Inside a prosthetic hand's soft skin, the motor and its leads need a hard cover on the palm side; 800 a year. Datum: the wrist's axis and the base's upper face. x runs toward the back of the hand, y toward the little finger.

The cover meets a second one at x = 6 and reaches from the base to about 40 mm up. Two M2 threads face the palm, at (-5.2, -17.6, 36) and (-9.5, -11.5, 4). A 2 mm chassis plate, outer face at y = -22, stands on the index side and must not be covered, to save breadth. Its foot reaches x = -6.5 up to 8 mm; above, its edge lies at x = 6 from 13 to 28 mm, then leans toward the palm.

Leads run up at the little-finger side, out to x = -13 at y = 9; capacitors there reach y = 18.5, and leads cross over them out to about y = 23. The skin leaves a 27.8 mm radius at the base and widens above. It presses lightly; the cover comes off for service.

A thin, three-dimensional shell needed 800 times a year justifies a simple injection mould. ABS is tough and light, and the load is only the skin's pressure, so a 1.5 mm wall is enough.

The palm wall slants, from x = -13 on the index side to -20 on the other, which makes room for the leads. The little-finger wall stands at y = 26, clear of the capacitors and the leads over them, and draws in to 22.5 at the base, where the skin is tightest. Corners have 12 mm radii for the skin's sake.

On the index side the wall lies in the plate's own plane, and is cut away round it with a 0.3 mm gap. The plate shows through and adds no breadth. The upper rim slopes down on that side.

Two 7 mm bosses reach in to the threads, with 4.4 mm recesses that sink the screw heads. The side walls have 1° of draft toward the open side, and so have bosses and recesses. A notched slot, 11.5 × 3 mm, goes through the palm wall.

The part in CadQuery (millimetres):

```python
"""Palm cover. The base's upper face lies at z = 22 here, so every z is 22 mm more than the brief's height."""

import math
import cadquery as cq

DRAFT = 1
THUMB_AXLE = (-20, 94.5)
FINGER_AXLE = (22.5, 94.5)
MID_Y, PLATE_GAP, NEAR_PLATE_T = -6, 28, 2
NEAR_Y = MID_Y - PLATE_GAP / 2
NEAR_FACE = NEAR_Y - NEAR_PLATE_T
MODULE = 0.8
SECTOR_TEETH = 78
PINION_TEETH = 10
MESH_ANGLE = -8.5 * 360 / SECTOR_TEETH
CENTRES = MODULE * (SECTOR_TEETH + PINION_TEETH) / 2
SHAFT = (THUMB_AXLE[0] + CENTRES * math.cos(math.radians(MESH_ANGLE)), THUMB_AXLE[1] + CENTRES * math.sin(math.radians(MESH_ANGLE)))
LOBE_R = 6
BASE_TOP = 22
PLATE_OUTLINE = [(15.3, BASE_TOP + 1, 1), (36.3, 48, -20), (13.6, 72, 10), (45.4, 82, -20), (*FINGER_AXLE, LOBE_R), (2, 122.9, -29), (*THUMB_AXLE, LOBE_R),
                 (-35, 73.2, -20), (-12.3, 73.3, 2), (1, 50.5, -5), (1, 35, -5), (-4.5, 28, 2), (-5.5, BASE_TOP + 1, 1)]
HOUSING_W = 25
HOUSING_FRONT, HOUSING_BACK = SHAFT[0] - HOUSING_W / 2, SHAFT[0] + HOUSING_W / 2
WRIST_D = 50
SADDLE_FRONT = -9.5
COVER_TOP, COVER_WALL, COVER_SPLIT, COVER_WAIST, COVER_TAPER, COVER_GAP = 61.7, 1.5, 6, 38, 3.5, 0.3
COVER_FAR_Y, COVER_PALM_X, COVER_CORNERS = 26, (-13, -20), (12, 12, 10, 14)
COVER_BOSS_D, COVER_RECESS_D = 7, 4.4
PALM_SCREWS = [(-17.6, 58), (-11.5, 26)]  # (y, z)
PALM_SLOPE = [(-5.5, COVER_TOP), (5, 53.5)]  # the palm cover's rim falls away toward the near plate
COMB = (11.5, 3)
PALM_COMB = (10, 46)


def polar(radius, degrees, centre=(0, 0)):
    return (centre[0] + radius * math.cos(math.radians(degrees)), centre[1] + radius * math.sin(math.radians(degrees)))


def bearing_of(point, origin):
    return math.degrees(math.atan2(point[1] - origin[1], point[0] - origin[0]))


def belt(workplane, circles):
    """The outline of a belt laid counter-clockwise round circles (x, y, radius); it passes behind those of negative radius."""
    ways = [bearing_of(b, a) - math.degrees(math.asin(max(-1, min(1, (b[2] - a[2]) / math.dist(a[:2], b[:2]))))) for a, b in zip(circles, circles[1:] + circles[:1])]
    outline = workplane.moveTo(*polar(circles[0][2], ways[-1] - 90, circles[0]))
    for k, (c, after) in enumerate(zip(circles, circles[1:] + circles[:1])):
        sweep = (ways[k] - ways[k - 1]) % 360 if c[2] > 0 else -((ways[k - 1] - ways[k]) % 360)
        if c[2]:
            outline = outline.threePointArc(*(polar(c[2], ways[k - 1] + sweep * f - 90, c) for f in (0.5, 1)))
        outline = outline.lineTo(*polar(after[2], ways[k] - 90, after))
    return outline.close()


def rounded(workplane, corners):
    """The outline of a polygon whose corners (x, y, radius) run counter-clockwise."""
    circles = []
    for before, corner, after in zip(corners[-1:] + corners, corners, corners[1:] + corners[:1]):
        turn = (bearing_of(after, corner) - bearing_of(corner, before) + 180) % 360 - 180
        radius = math.copysign(corner[2], turn)
        circles.append((*polar(radius / math.cos(math.radians(turn / 2)), bearing_of(corner, before) + turn / 2 + 90, corner), radius))
    return belt(workplane, circles)


def cover_body(side, inset=0):
    """The palm's (side -1) or the back's (side 1) half of the cup round the drive; with inset, the room inside it."""
    def section(z, far):
        near, far = NEAR_FACE + inset, far - inset
        ends = [x + inset for x in COVER_PALM_X] if side < 0 else [HOUSING_BACK + COVER_WALL - inset] * 2
        lean = [abs(x - COVER_SPLIT) * math.tan(math.radians(DRAFT)) for x in ends]
        radii = COVER_CORNERS[:2] if side < 0 else COVER_CORNERS[2:]
        corners = [(COVER_SPLIT, near, 0), (ends[0], near + lean[0], radii[0] - inset), (ends[1], far - lean[1], radii[1] - inset), (COVER_SPLIT, far, 0)]
        return rounded(cq.Workplane("XY", origin=(0, 0, z)), corners[::side]).val()

    sections = [section(BASE_TOP, COVER_FAR_Y - COVER_TAPER), section(COVER_WAIST, COVER_FAR_Y), section(COVER_TOP, COVER_FAR_Y)]
    return cq.Workplane(obj=cq.Solid.makeLoft(sections, True))


def plate_room():
    """Where the near plate shows through the covers."""
    plane = cq.Workplane("XZ", origin=(0, NEAR_Y + COVER_GAP, 0))
    return (
        belt(plane, [(x, z, r + COVER_GAP) for x, z, r in PLATE_OUTLINE])
        .extrude(2 * NEAR_PLATE_T)
        .moveTo(COVER_SPLIT - 1, BASE_TOP)
        .rect(23.6, 4)
        .extrude(2 * NEAR_PLATE_T)
        .polyline([*PALM_SLOPE, (PALM_SLOPE[1][0], COVER_TOP + 1), (PALM_SLOPE[0][0], COVER_TOP + 1)])
        .close()
        .extrude(2 * NEAR_PLATE_T)
    )


def cone_along_x(x, y, z, d, length):
    """A drafted pin that is d across at x and widens along length."""
    return cq.Solid.makeCone(d / 2, d / 2 + abs(length) * math.tan(math.radians(DRAFT)), abs(length), cq.Vector(x, y, z), cq.Vector(length, 0, 0))


PALM_SEATS = [(HOUSING_FRONT, *PALM_SCREWS[0]), (SADDLE_FRONT, *PALM_SCREWS[1])]


def palm_cover_bosses():
    return [cone_along_x(*seat, COVER_BOSS_D, -15) for seat in PALM_SEATS]


def comb(side, place):
    """The notched slot through the palm's (side -1) or the back's (side 1) cover."""
    length, width = COMB
    profile = (
        cq.Sketch()
        .rect(width, length)
        .vertices()
        .fillet(0.5)
        .reset()
        .push([(side * width / 2, -length / 6), (side * width / 2, length / 6)])
        .circle(1.2, mode="s")
        .reset()
    )
    return cq.Workplane("YZ", origin=(COVER_SPLIT, *place)).placeSketch(profile).extrude(side * WRIST_D)


def palm_cover_openings():
    return [comb(-1, PALM_COMB), *(cone_along_x(x - COVER_WALL, y, z, COVER_RECESS_D, -15) for x, y, z in PALM_SEATS), *(cone_along_x(x, y, z, 2.2, -2) for x, y, z in PALM_SEATS)]


room = cover_body(-1, COVER_WALL)
for boss in palm_cover_bosses():
    room = room.cut(boss)

result = cover_body(-1).cut(room)
for opening in [*palm_cover_openings(), plate_room()]:
    result = result.cut(opening)
```
